This housing holds a servomotor in the big joints of a robot arm, between the fixed link and the joint's gear. Datum z = 0 is the link's face, plus toward the gear.

- Link: 92 mm bore; twelve M5 threads on a 132 mm circle from 15°; 5 mm dowel on that circle at 0°.
- Gear: 142 mm across, face at z = 10, with a recess 110 × 2.4 mm. Grease must stay in; an O-ring of 112 mm bore and 1.5 mm cord is stocked.
- Stator: 79.94 mm across, z = −64 to −10, bonded.
- Shaft, 40 mm: bearing 52 × 7 from −9 to −2, sliding against a 120 N wave washer that ends at 0; seal 52 × 5 ending at 12.
- Rear plate: face at −74, spigot 79.96 × 3 mm, four M3 screws on an 86 mm circle from −20°.

The gear passes 395 N m to the link. The winding runs hot. We need 1,600 a year.

Stator, bearing and gear must share one axis, so I turn the housing from 6061-T6 bar and cut the stator bore and bearing seat in one chucking, from the rear. The gear pilot faces the other way, behind the 142 mm flange, so it is turned in a second chucking, together with the seal's seat, on an expanding mandrel in the finished stator bore. Aluminium also leads the winding's heat into the link.

The body is 91.9 mm across, with an 80 mm stator bore. That leaves a 6 mm wall, and the M3 threads in its middle keep about 1.5 mm on each side.

A 10 mm flange lies between link and gear. The twelve bolts pass through it and clamp it, so 395 / 0.066 = 6 kN crosses the joint by friction. A spigot of 109.96 × 2 mm centres the gear, and a groove 1.15 mm deep round it takes the O-ring.

The bearing bore is 52.01 mm, so the outer ring can slide. It ends at a 46 mm shoulder, which backs the wave washer on one side and the seal on the other.

The part in CadQuery (millimetres):

```python
"""Motor housing 32."""

import math
import cadquery as cq

LEAD_IN = 0.5
SLIP = 0.04
EASY = 0.1
TIGHT = 0.02
PITCH = {3: 0.5, 4: 0.7, 5: 0.8, 6: 1, 8: 1.25, 10: 1, 16: 1.5, 18: 1}
CLEAR = {3: 3.4, 4: 4.5, 5: 5.5, 6: 6.6}
SPIGOT, BEARING_WIDE, SEAL_WIDE, STATOR_FRONT = 2, 7, 5, -10
STATOR_BACK = 10  # leaves 3.35 of air between the potted winding and the retainer's screws
WAVE_GAP = 2
GROOVE_WIDE = 2.1
GROOVE_DEEP = 1.15

# Diameters of the hollow-shaft servomotor
case, stator, bearing = 92, 80, 52
case_circle = (case + stator) / 2

# The strain wave gear on the motor
stack, outer, ring_circle, spline, flange = 54, 142, 132, 110, 10
ring_screw, ring_screws, dowel = 5, 12, 5
clock = -65  # of the motor in its link
case_end = STATOR_FRONT - stack - STATOR_BACK


def contour(steps, inner=False, edge=LEAD_IN):
    """The corners (r, z) of a stepped outside or bore, with a chamfer on each free edge."""
    way, points = -1 if inner else 1, []
    for k, (d, z0, z1) in enumerate(steps):
        a, b = (
            min(edge, max(way * (d - steps[j][0]) / 4, 0), (z1 - z0) / 4)
            if 0 <= j < len(steps)
            else min(edge, (z1 - z0) / 4)
            for j in (k - 1, k + 1)
        )
        points += [(d / 2 - way * a, z0), (d / 2, z0 + a)] if a else [(d / 2, z0)]
        points += [(d / 2, z1 - b), (d / 2 - way * b, z1)] if b else [(d / 2, z1)]
    return points


# The front bearing slides in it (H6), against a wave washer.
lip, nose, seat = flange + SPIGOT - SEAL_WIDE, flange + SPIGOT, -WAVE_GAP - BEARING_WIDE
outside = [
    (case - EASY, case_end, 0),
    (outer, 0, flange),
    (spline - SLIP, flange, nose),
]
inside = [
    (stator, case_end, STATOR_FRONT),
    (stator - 6, STATOR_FRONT, seat),
    (bearing + TIGHT / 2, seat, 0),
    (bearing - 6, 0, lip),
    (bearing, lip, nose),
]
piece = (
    cq.Workplane("XZ")
    .polyline(contour(outside) + contour(inside, True)[::-1])
    .close()
    .revolve(360, (0, 0), (0, 1))
)

# O-ring groove, screw holes and dowel hole in the flange
top = cq.Workplane("XY", origin=(0, 0, flange))
groove_bore = spline + 2
piece = (
    piece.copyWorkplane(top)
    .circle(groove_bore / 2 + GROOVE_WIDE)
    .circle(groove_bore / 2)
    .cutBlind(-GROOVE_DEEP)
    .copyWorkplane(top)
    .polarArray(ring_circle / 2, 180 / ring_screws, 360, ring_screws)
    .circle(CLEAR[ring_screw] / 2)
    .cutBlind(-flange)
    .copyWorkplane(top)
    .pushPoints([(ring_circle / 2, 0)])
    .circle(dowel / 2)
    .cutBlind(-flange)
)

# Tapped holes in the rear end, drilled upward
tap, depth = 3, 10
core = (tap - PITCH[tap]) / 2
deep = depth + 2 * PITCH[tap]
point = core * math.tan(math.radians(20))
hole = (
    cq.Workplane("XZ", origin=(0, 0, case_end))
    .polyline([
        (0, -0.2),
        (tap / 2, -0.2),
        (tap / 2, depth),
        (core, depth),
        (core, deep),
        (0, deep + point),
    ])
    .close()
    .revolve(360, (0, 0), (0, 1))
)
holes = (
    cq.Workplane("XY")
    .polarArray(case_circle / 2, clock + 45, 360, 4)
    .eachpoint(lambda loc: hole.val().moved(loc))
)

result = piece.cut(holes)
```
